Please design the piece that centres a steel gear segment in a slewing bearing. Take the gear's underside as z = 0, with z up.

The gear is 10 mm thick and has a 52 mm bore. Below it lies a 1 mm shim with a 55.5 mm hole, then the bearing's inner ring: 55 mm bore, from z = -1 down to -16. A fixed tube of 46 mm outside diameter stands in the middle, and a fixed disc 56 mm across hangs 1 mm above the gear. Neither may be touched while gear and bearing swing through 182 degrees.

Eight screws carry the torque; your piece only locates, against up to 160 N of side force from the teeth. It must stay with the gear when that is lifted off. We need 120 a year.

The piece needs two concentric diameters, so it is turned from bar in one material with the gear: steel.

The upper part is 52.04 mm, a press fit in the gear, and the lower part 54.97 mm, which slides into the bearing. The step between them, about 1.5 mm wide, stops against the gear's underside, so the sleeve is pressed in from below and can't creep up to the fixed disc. Its top ends 1 mm below the gear's top face.

The lower part is 10 mm long. It passes the shim and enters the bearing by 9 mm, enough to centre the gear and still lift out easily. The 47.5 mm bore leaves 0.75 mm all round the fixed tube, and a wall of 2.3 mm in the gear. Chamfers of 0.5 mm lead both ends in.

The part in FreeCAD (millimetres):

```python
"""Gear sleeve. The gear's underside, z = 0 in the brief, lies at z = 36 here."""

import FreeCAD as App
import Part
from FreeCAD import Vector


def turned(corners):
    """Revolves the corners (diameter, z) about the z axis."""
    points = [Vector(d / 2, 0, z) for d, z in corners]
    section = Part.Face(Part.makePolygon(points + points[:1]))
    return section.revolve(Vector(0, 0, 0), Vector(0, 0, 1), 360)


INDEX_SPACER_H = 20
SLEW_ID = 55
GEAR_BORE = 52
GEAR_Z = (36, 46)
GUIDE_OD = 46

low, step, top, spigot, tight = INDEX_SPACER_H + 6, GEAR_Z[0], GEAR_Z[1] - 1, SLEW_ID - 0.03, GEAR_BORE + 0.04
sleeve = turned([
    (GUIDE_OD + 1.5, low),
    (spigot - 1, low),
    (spigot, low + 0.5),
    (spigot, step),
    (tight, step),
    (tight, top - 0.5),
    (tight - 1, top),
    (GUIDE_OD + 1.5, top),
])

result = sleeve
Part.show(result)
```
